Design the bracket that ties a servo's case to the arm link which it swings; shoulder and elbow use the same one, so 200 a year. The datum is on the shaft's axis: y along the shaft toward the horn, z along the link. The case is 20 mm wide in x, from z = -10 to 30, with its base at y = -15. Its upper lug is 18 mm wide, with its underside at y = 13, and ends at z = 37.3; its holes are at x = ±5, z = 34.75. Four 4.76 mm wooden rods at x, y = ±13 lead away toward +z. The yoke below has a leg with its face at y = -23 and a blind pivot hole in it, 4.4 mm in diameter and 3 mm deep, on the axis. Your part turns 105 degrees each way over a base at z = -21. Load 0.45 N m, at stall 1.96 N m.

A block from z = 30 to 49 holds the rods in four sprung jaws. They are 19 mm deep, because friction alone has to carry the link's bending. I estimate 43 N per jaw, so the link slips at 2 x 43 x 0.026 = 2.2 N m, above stall. The upper lug is screwed to a seat on this block. A spine 7.1 mm thick runs down behind the servo's base to the axis, where a pressed-in 4 mm steel pin stands out 3 mm, enters the yoke's hole by 2.5 mm and supports the side opposite the horn. Two wings, 2.8 mm thick, hold the base against twisting. The base stays 0.4 mm off the spine, so the lug alone sets the servo's place along the shaft. The lower end is rounded to 9.8 mm about the axis. It is printed in PETG, standing on the block, so that the jaws flex within the layers.

The model, in CadQuery:

```python
"""Servo bracket. A deep connector that carries the servo by its upper lug, and a spine with two wings round the servo's base."""

import math
import cadquery as cq

DOWEL_D = 4.76
PITCH = 26
HALF = PITCH / 2
CONNECTOR_T = 13
JAW_SET = 0.3  # a jaw is a spring: it is drawn and printed so much narrower than the dowel that spreads it
JAW_R = 4.4
THROAT = 4.1
LIP = 1.9  # from the dowel's axis to where the throat flares
SLIT_W, SHORT_SLIT = 1.2, 8.6  # the short slit makes the stiffer jaws of the arm
BAY_AT, BAY_FLOOR = 17.8, 8.3  # the hollow sides between the legs
SOCKET = 9.5
JAW_ROUND = 0.7
LEAD_IN = 0.4
RUNNING = 0.4  # play where a print turns or slides
PILOT_D = 2.3
SERVO_L, SERVO_W, SERVO_H, SERVO_NOSE = 40, 20, 40.4, 10
LUG_Z = 28
LUG_W = 18
LUG_HOLES, LUG_ACROSS = 49.5, 10
SERVO_MID = SERVO_L / 2 - SERVO_NOSE
SERVO_Y = -15
LUG_PILOT_L = 7.4
BLOCK_Z, BLOCK_TOP = SERVO_L - SERVO_NOSE, 49
SPINE_Y, SPINE_W, SPINE_ROUND, WING_W, WING_Y, WING_TOP = -22.5, 20.6, 5.5, 26, -7, 18
SPINE_WEB = [(9.5, -16), (8.5, -12), (4, -7)]  # half of what fills the block's bay behind the spine
POCKET_Y = SERVO_Y - RUNNING  # the servo seats on its lug, and its base stays clear of the spine
SEAT_H, SEAT_SLOPE_TOP, BLOCK_HOLE = 8.5, 14, 4.2
PIN_D = 4
PIN_L = 10
PIN_PRESS = 0.03
CORNERS = [(i, j) for i in (-1, 1) for j in (-1, 1)]
FOUR_JAWS = [(i * HALF, j * HALF) for i, j in CORNERS]


def mirrored(side):
    """The corners of an outline that is symmetric about Y, from those of its right side."""
    return [*side, *[(-x, y) for x, y in reversed(side)]]


def jaw_void(length):
    """The room in one empty jaw: two arcs of the dowel's radius, each set in from the origin, and a throat that flares toward +Y."""
    throat = mirrored([(THROAT / 2, 0), (THROAT / 2, LIP), (THROAT / 2 + 1, LIP + 3)])
    return (
        cq.Workplane("XY").center(JAW_SET / 2, 0).circle(DOWEL_D / 2).extrude(length)
        .intersect(cq.Workplane("XY").center(-JAW_SET / 2, 0).circle(DOWEL_D / 2).extrude(length))
        .union(cq.Workplane("XY").polyline(throat).close().extrude(length))
    )


def jaw_mouths(length):
    """Lead-ins for both ends of a jaw."""
    r = DOWEL_D / 2 - JAW_SET / 4
    return (
        cq.Workplane("XZ")
        .polyline([(0, 0), (r + LEAD_IN, 0), (r - LEAD_IN, 2 * LEAD_IN), (r - LEAD_IN, length - 2 * LEAD_IN), (r + LEAD_IN, length), (0, length)])
        .close()
        .revolve(360, (0, 0), (0, 1))
    )


def square_socket(plane, depth):
    """The room in a square socket whose mouth is on the plane, with its lead-in."""
    mouth = SOCKET + 2 * LEAD_IN
    return (
        cq.Workplane(plane)
        .rect(mouth, mouth)
        .workplane(offset=LEAD_IN).rect(SOCKET, SOCKET)
        .workplane(offset=depth - LEAD_IN).rect(SOCKET, SOCKET)
        .loft(ruled=True)
    )


def pin_seat(plane, depth, d=PIN_D):
    """The room for a pin, which presses on six flats and leaves the corners to give"""
    mouth = cq.Solid.makeCone(d / 2 + LEAD_IN + 0.1, d / 2 - LEAD_IN, 2 * LEAD_IN, plane.origin, plane.zDir)
    across_corners = (d - PIN_PRESS) / math.cos(math.pi / 6)
    return cq.Workplane(plane).polygon(6, across_corners).extrude(depth).union(cq.Workplane(obj=mouth))


def leg_slits(length):
    """The slits that let a connector's four jaws spring, each with a round root."""
    return (
        cq.Workplane("XY")
        .polarArray((HALF + SHORT_SLIT) / math.sqrt(2), 45, 360, 4)
        .slot2D((HALF - SHORT_SLIT) * math.sqrt(2) + SLIT_W, SLIT_W)
        .extrude(length)
    )


def cross_block(length):
    """The connector: four slit legs, whose jaws open toward +Y and -Y."""
    lean = math.atan2(BAY_AT - HALF, HALF)
    tx, ty, tip = HALF - JAW_R * math.cos(lean), HALF + JAW_R * math.sin(lean), HALF + JAW_R / math.sqrt(2)
    block = (
        cq.Workplane("XY")
        .moveTo(-tx, ty)
        .threePointArc((0, BAY_FLOOR), (tx, ty))
        .threePointArc((tip, tip), (ty, tx))
        .threePointArc((BAY_FLOOR, 0), (ty, -tx))
        .threePointArc((tip, -tip), (tx, -ty))
        .threePointArc((0, -BAY_FLOOR), (-tx, -ty))
        .threePointArc((-tip, -tip), (-ty, -tx))
        .threePointArc((-BAY_FLOOR, 0), (-ty, tx))
        .threePointArc((-tip, tip), (-tx, ty))
        .close()
        .extrude(length)
    )
    void = jaw_void(length)
    for i, j in CORNERS:
        block = block.cut(void.rotate((0, 0, 0), (0, 0, 1), 90 - 90 * j).translate((i * HALF, j * HALF, 0)))
    block = block.cut(leg_slits(length))
    return block.edges("|Z").filter(lambda e: abs(e.Center().y) > HALF + LIP + 1).fillet(JAW_ROUND)


def spine_section(z, width):
    """The spine's outline at one height, round at the back."""
    x = width / 2
    return (
        cq.Workplane("XY", origin=(0, 0, z))
        .moveTo(-x, WING_Y)
        .lineTo(-x, SPINE_Y + SPINE_ROUND)
        .tangentArcPoint((-x + SPINE_ROUND, SPINE_Y), relative=False)
        .lineTo(x - SPINE_ROUND, SPINE_Y)
        .tangentArcPoint((x, SPINE_Y + SPINE_ROUND), relative=False)
        .lineTo(x, WING_Y)
        .close()
        .val()
    )


lug_y, hole_z = SERVO_Y + LUG_Z, SERVO_MID + LUG_HOLES / 2
block_h = BLOCK_TOP - BLOCK_Z

# spine and wings
sections = [(-SERVO_NOSE, WING_W), (WING_TOP, WING_W), (BLOCK_Z, SPINE_W), (BLOCK_TOP, SPINE_W)]
spine = cq.Workplane(obj=cq.Solid.makeLoft([spine_section(z, width) for z, width in sections], True))
side_view = (
    cq.Workplane("YZ")
    .polyline([(SPINE_Y, -SERVO_NOSE), (SERVO_Y, -SERVO_NOSE), (SERVO_Y, 0), (WING_Y - 1, 0), (WING_Y, 3), (SERVO_Y, BLOCK_Z), (SERVO_Y, BLOCK_TOP), (SPINE_Y, BLOCK_TOP)])
    .close()
    .extrude(WING_W, both=True)
)
front_view = (
    cq.Workplane("XZ").circle(SERVO_NOSE - 0.2).extrude(WING_W, both=True)
    .union(cq.Workplane("XZ").center(0, BLOCK_TOP).rect(2 * WING_W, 2 * BLOCK_TOP).extrude(WING_W, both=True))
)
pocket = cq.Workplane("XY", origin=(0, POCKET_Y, BLOCK_Z - 2 * SERVO_L)).box(SERVO_W + 0.3, SERVO_H, 2 * SERVO_L, centered=(True, False, False))
body = spine.intersect(side_view).intersect(front_view).cut(pocket)

# connector
web = cq.Workplane("XY").polyline(mirrored(SPINE_WEB)).close().extrude(block_h)
body = body.union(cross_block(block_h).union(web).translate((0, 0, BLOCK_Z)))

# seat of the lug
seat = cq.Solid.makeLoft(
    [
        cq.Wire.makePolygon([cq.Vector(-4, 7, z), cq.Vector(4, 7, z), cq.Vector(reach - 4, reach, z), cq.Vector(4 - reach, reach, z)], close=True)
        for z, reach in ((BLOCK_Z, lug_y), (BLOCK_Z + SEAT_H, lug_y), (BLOCK_Z + SEAT_SLOPE_TOP, BAY_FLOOR - 0.5))
    ],
    True,
)
body = body.union(cq.Workplane(obj=seat))
body = body.cut(cq.Workplane("XY", origin=(0, lug_y, BLOCK_Z)).box(LUG_W + 0.3, HALF, SEAT_H, centered=(True, False, False)))
body = body.cut(
    cq.Workplane("XZ", origin=(0, lug_y, hole_z))
    .pushPoints([(-LUG_ACROSS / 2, 0), (LUG_ACROSS / 2, 0)])
    .circle(PILOT_D / 2)
    .extrude(LUG_PILOT_L)
)

# socket and cross holes
body = body.cut(square_socket(cq.Plane((0, 0, BLOCK_TOP), (1, 0, 0), (0, 0, -1)), CONNECTOR_T - 2))
for plane in ("XZ", "YZ"):
    body = body.cut(cq.Workplane(plane, origin=(0, 0, BLOCK_TOP - CONNECTOR_T / 2)).circle(BLOCK_HOLE / 2).extrude(PITCH, both=True))

mouths = jaw_mouths(block_h)
for x, y in FOUR_JAWS:
    body = body.cut(mouths.translate((x, y, BLOCK_Z)))

body = body.cut(pin_seat(cq.Plane((0, POCKET_Y, 0), (0, 0, 1), (0, -1, 0)), PIN_L))

result = body
```
